A thin aluminium tube, 36 mm across with a 1.5 mm wall and 150 mm long, stows slack fishing line on an underwater vehicle, and this part closes its rear end and gives its mounting screws something to hold in. Two M3 x 10 screws come in from the side, 7 and 19 mm from the tube's end, through a 2 mm bracket and the tube's wall. The tube has to flood and drain through this end too, and no line pulls on it; 500 a year, in fresh and salt water.

The tube's wall is too thin for threads, so the plug supplies them. It is turned from acetal rod, which does not corrode between stainless screws and aluminium. At 32.6 mm across it slides into the 33 mm bore, and a small chamfer leads it in.

The length of 26 mm covers both screws with 7 mm beyond each. The threads are 8 mm deep, and the screws fill about 6.3 mm of that, over twice their diameter. A 6 mm bore runs through the middle, so water and air pass. The threaded holes stop 3 mm short of it.

The part in FreeCAD (millimetres):

```python
"""Canister plug."""

import FreeCAD as App
import Part
from FreeCAD import Vector

PITCH = {2.5: 0.45, 3: 0.5, 4: 0.7, 5: 0.8, 6: 1, 8: 1.25, 10: 1.5}
CANISTER_D = 36
CANISTER_WALL = 1.5
CANISTER_BORE = CANISTER_D - 2 * CANISTER_WALL
CANISTER_SCREWS = (7, 19)
CANISTER_PLUG = [(3, 0), (CANISTER_BORE / 2 - 0.2, 0), (CANISTER_BORE / 2 - 0.2, 25.5), (CANISTER_BORE / 2 - 0.6, 26), (3, 26)]


def turned(profile):
    """A round body about z from corners (r, z)."""
    points = [Vector(r, 0, z) for r, z in profile]
    face = Part.Face(Part.makePolygon(points + points[:1]))
    return face.revolve(Vector(0, 0, 0), Vector(0, 0, 1), 360)


def drill_depth(d, depth):
    return depth + 3 * PITCH[d]


def tapped(d, depth, above=0.0):
    """A blind tapped hole down from z = 0, with its core hole and drill point."""
    core, deep = (d - PITCH[d]) / 2, drill_depth(d, depth)
    return turned([(0, above), (d / 2, above), (d / 2, -depth), (core, -depth), (core, -deep), (0, -deep - 0.6 * core)])


def facing(at, way):
    """The place at a point whose z points along way."""
    return App.Placement(Vector(*at), App.Rotation(Vector(0, 0, 1), Vector(*way)))


CANISTER_HOLES = [facing((0, CANISTER_D / 2, z), (0, 1, 0)) for z in CANISTER_SCREWS]
CANISTER_TAPS, CANISTER_THREAD = [hole * App.Placement(Vector(0, 0, -CANISTER_WALL - 0.2), App.Rotation()) for hole in CANISTER_HOLES], 8

plug = turned(CANISTER_PLUG)
for place in CANISTER_TAPS:
    plug = plug.cut(tapped(3, CANISTER_THREAD, 1).transformed(place.toMatrix()))

result = plug
Part.show(result)
```
